- Needed: the tread of a sewer crawler's large wheel, for wet, greasy pipes of 200 to 600 mm bore and flat manhole floors.
- Hub: a 76 mm cylinder from y = 51.5 to 79, measured from the crawler's middle plane. A groove 2 mm deep runs round it from y = 59 to 64.
- Opposite wheels share an axle line. Seen end-on, both must fit a 190 mm circle centred on that line.
- The belly hangs 28.5 mm below the axle and must clear 30 mm of debris.
- A smaller wheel turns 91 mm away along the crawler. Its radius is 44 mm at y = 39 and 26 mm at y = 51.5, and it ends at y = 52.
- Loads: 30 N standing, about 1.1 kN in a drop, 5 N m of torque.
- Volume: 800 a year.

Debris sets the least radius at 58.5 mm; 62.5 mm leaves a margin. A square shoulder at y = 79 would need a 201 mm circle. The tread therefore domes from 62.5 mm at y = 53.5 down to 40 mm at the outer face, and fits 181 mm. The dome also lies against the pipe wall.

NBR stands grease and oil. The tyre is pressed and cured on its hub, in a mould that parts at the crown. Rubber fills the hub's groove and keys it sideways. The bond covers some 6,500 mm², so 5 N m shears it by only 0.02 MPa.

Near the crown some 24 mm of rubber soften a drop. Cross grooves 3.4 mm wide, 14 short and 14 forked by turns, give edges that bite through slime. They are 3 mm deep at the crown and run out toward the face. The inner face has a ring-shaped recess 3 mm deep.

The model, in CadQuery:

```python
"""Tyre. It turns about the z axis; z is the brief's y, and counts from the crawler's middle plane."""

import math
import cadquery as cq

AXLE_TEETH = 45
TYRE_R = 62.5
TREAD_PAIRS = 14
TREAD_PHASE = 17.5
TYRE_IN = 51.5
HUB_FACE = 79
HUB_R = 38
TYRE_RECESS = (41, 55.5, 3, 4)  # in the inner face: its radii, its depth and the radius of its corners
TYRE_TREAD = [(TYRE_R, 53.5), (61.5, 58.5), (58.8, 64.2), (54.7, 70.3), (50, 75), (45, 77.8), (40, HUB_FACE)]
TYRE_FLOOR = [(59.5, 49), (59.5, 53.5), (58.4, 58.5), (56, 63.5), (52.5, 69), (48.5, 73.8), (44.5, 76.8), (40, 78.5)]
TYRE_GROOVE = (3.4, 51, 54.5, 43, 8)  # width, end of the short ones, fork, end of its arms, their spread in degrees
HUB_KEY = (2, 59, 64)


def polar(r, degrees):
    return r * math.cos(math.radians(degrees)), r * math.sin(math.radians(degrees))


def tyre(hub_r, inner, tread, floor, groove, key):
    """A domed tyre whose cross grooves are short and forked by turns; key is the hub's groove (depth, from, to)."""
    wide, short, fork, end, spread = groove
    crown, face = tread[0], tread[-1][1]
    tip, step = polar(end, spread), 360 / TREAD_PAIRS
    edge_r = crown[1] - inner
    dx, dz = polar(edge_r, -45)
    rubber = (
        cq.Workplane("XZ")
        .spline(tread, tangents=[(0, 1), (-1, 0)])
        .polyline(
            [
                (hub_r, face),
                (hub_r, key[2]),
                (hub_r - key[0], key[2]),
                (hub_r - key[0], key[1]),
                (hub_r, key[1]),
                (hub_r, inner),
                (crown[0] - edge_r, inner),
            ],
            includeCurrent=True,
        )
        .threePointArc((crown[0] - edge_r + dx, crown[1] + dz), crown)
        .close()
        .revolve(360, (0, 0, 0), (0, 1, 0))
    )

    half = [(crown[0] + 2, wide / 2), (fork, wide / 2), (tip[0], tip[1] + 0.5), (tip[0] - 0.4, tip[1] - 0.5)]
    height = face - inner + 2
    forked = (
        cq.Workplane("XY", origin=(0, 0, inner - 1))
        .polyline([*half, (fork - 2.2, 0), *[(x, -y) for x, y in reversed(half)]])
        .close()
        .extrude(height)
    )
    length = crown[0] + 2 + wide / 2 - short
    straight = (
        cq.Workplane("XY", origin=(0, 0, inner - 1))
        .center(short + length / 2, 0)
        .slot2D(length, wide)
        .extrude(height)
        .rotate((0, 0, 0), (0, 0, 1), step / 2)
    )
    core = (
        cq.Workplane(cq.Plane(origin=(0, 0, 0), xDir=(-1, 0, 0), normal=(0, 1, 0)))
        .spline(floor)
        .polyline([(0, floor[-1][1]), (0, floor[0][1])], includeCurrent=True)
        .close()
        .revolve(360, (0, 0, 0), (0, 1, 0))
    )
    pair = forked.union(straight).cut(core).val()
    grooves = (
        cq.Workplane("XY")
        .polarArray(0, TREAD_PHASE - 180 / AXLE_TEETH, 360, TREAD_PAIRS)
        .eachpoint(lambda loc: pair.moved(loc))
    )
    return rubber.cut(grooves, clean=False)


inner, outer, deep, r = TYRE_RECESS
recess = (
    cq.Workplane("XZ")
    .polyline([(inner, TYRE_IN), (inner + deep, TYRE_IN + deep), (outer - deep, TYRE_IN + deep), (outer, TYRE_IN)])
    .close()
    .revolve(360, (0, 0, 0), (0, 1, 0))
    .faces(">Z")
    .edges("%CIRCLE")
    .fillet(r)
)

result = tyre(HUB_R, TYRE_IN, TYRE_TREAD, TYRE_FLOOR, TYRE_GROOVE, HUB_KEY).cut(recess, clean=False)
```
